- Seals a hinged air grille against the wall of an air shower, so that room air can't slip round the filter mounted behind the grille.
- Measured from the middle of the grille, the wall's opening is 580 x 400 mm. The grille's folded edge begins outside 604 x 424 mm. The seal has the flat land between the two.
- When the grille is shut, its folded edge rests on the wall and leaves a gap of 3.8 mm for the seal.
- Hinges hold one side and a single quarter-turn catch the other. Turned by hand, the catch can spare about 80 N for the whole seal (an estimate, to be tested).
- Suction behind the grille is some 150 Pa.
- The grille is opened every month. Air is at 10 to 35 °C; alcohol and neutral detergent are used nearby.
- 800 a year are needed.

What limits this seal is the hand on the catch. A frame of 602 x 422 mm outside and 582 x 402 mm inside has 20,080 mm² of foam. With 80 N to spare, that allows 80 / 20,080 = 0.004 MPa, or 4 kPa. I therefore take a soft polyurethane foam; a firm one would keep the catch from closing.

The foam is 6 mm thick and closes to 3.8 mm. The 2.2 mm of squeeze takes up waves in the sheet and a grille that hangs slightly askew.

The rim is 10 mm wide on a land of 12 mm. That leaves 1 mm to the wall's opening and 1 mm to the folded edge, so the foam is neither sucked into the hole nor pinched under the steel.

It is cut in one piece on a steel-rule die, which leaves no joints at the corners to leak. An adhesive back holds it to the grille.

The model, in CadQuery:

```python
"""Grille gasket. Soft enough for the catch's knob: 80 N squeeze it."""

import cadquery as cq

HEM = 8
PANEL_FOAM = 6
GRILLE_W = 620
GRILLE_H = 440
GRILLE_LAP = 20

width = GRILLE_W - 2 * (HEM + 1)
height = GRILLE_H - 2 * (HEM + 1)
rim = GRILLE_LAP - HEM - 2
radius = 3

result = (
    cq.Workplane("XY")
    .rect(width, height)
    .rect(width - 2 * rim, height - 2 * rim)
    .extrude(PANEL_FOAM)
    .edges("|Z")
    .fillet(radius)
)
```
